- The drive wheel of an outdoor robot is a closed drum with batteries and motor inside. This part forms the rim on which its removable cover seats and seals.
- Drum: aluminium, 424 inside diameter, 3 wall. The part's outer face lies flush with the drum's end.
- Cover: flat aluminium disc, 428 across and 3 thick. It carries one of the two wheel bearings, so it must return to the same centre after each opening. The other bearing sits in the drum's far end.
- A 388 mm assembly must pass through the part.
- A vent limits the pressure inside to 0.2 bar.
- Bearing load through the cover: about 640 N radially, in shocks.
- Water and fine grit outside; none may get in.
- Needed: 120 a year.

Only 18 mm of radius lies between the drum and what must pass, and it has to hold seal, screws and centring. The ring is 423.8 outside, to slip into the drum, and 394 inside, which leaves 3 mm around the assembly.

The O-ring lies inside the screws, so no screw hole can leak. Its groove is 2.7 wide and 1.5 deep for a 2 mm cord, a squeeze of 25%. Twelve blind M5 threads, 8.5 deep, follow on a 414 circle. At 0.2 bar the cover is pushed with 2,540 N, or 212 N a screw. Two 4 mm dowel holes on the same circle centre the cover, since screws in clearance holes cannot.

The ring, 14 mm thick when finished, is cut from 5052 plate, which welds well, and welded into the drum. Face, groove, threads and dowel holes are cut afterwards, in one set-up with the bore for the far bearing's hub, because welding would move them; the threads lie only 2.4 mm from the welded edge. Anodising comes last, with the seats masked.

The part in build123d (millimetres):

```python
"""Drum ring. Its outer face lies on z = 0, and z runs into the drum.

Face, groove, threads and dowel holes are cut after welding, in one set-up with the bore for the far bearing's hub.
"""

import math
from build123d import *

DRUM_R = 215
DISC_T = 3
RING_R, RING_T, RING_TAP_DEPTH = 197, 14, 8.5
O_RING, O_RING_GROOVE = (400, 2), (2.7, 1.5)  # bore and cord; the groove's width and depth
COVER_BOLTS = (414, 12)
COVER_DOWELS = (414, 2, 15)
DOWEL = (4, 10)
UP = (Align.CENTER, Align.CENTER, Align.MIN)


def sin(degrees):
    return math.sin(math.radians(degrees))


def cos(degrees):
    return math.cos(math.radians(degrees))


def circle_of(diameter, count, start=0):
    return [(diameter / 2 * cos(start + 360 * k / count), diameter / 2 * sin(start + 360 * k / count)) for k in range(count)]


def holes(diameter, points):
    """Round faces at those points, to be cut from a sketch as holes."""
    return [Pos(*point) * Face(Wire.make_circle(diameter / 2)) for point in points]


def ring(outer, inner, thickness, bolts=(), bolt_hole=0):
    """A flat ring with a circle of holes."""
    with BuildPart() as piece:
        with BuildSketch():
            Circle(outer / 2)
            add(holes(inner, [(0, 0)]) + holes(bolt_hole, bolts), mode=Mode.SUBTRACT)
        extrude(amount=thickness)
    return piece.part


width, depth = O_RING_GROOVE
with BuildPart() as piece:
    add(ring(2 * (DRUM_R - DISC_T) - 0.2, 2 * RING_R, RING_T))
    add(ring(sum(O_RING) + width, sum(O_RING) - width, depth), mode=Mode.SUBTRACT)
    with Locations(*circle_of(*COVER_BOLTS)):
        Cylinder(2.5, RING_TAP_DEPTH, align=UP, mode=Mode.SUBTRACT)  # tapped M5, blind and outside the O-ring
    with Locations(*circle_of(*COVER_DOWELS)):
        Cylinder(DOWEL[0] / 2, DOWEL[1] - DISC_T, align=UP, mode=Mode.SUBTRACT)

result = piece.part
```
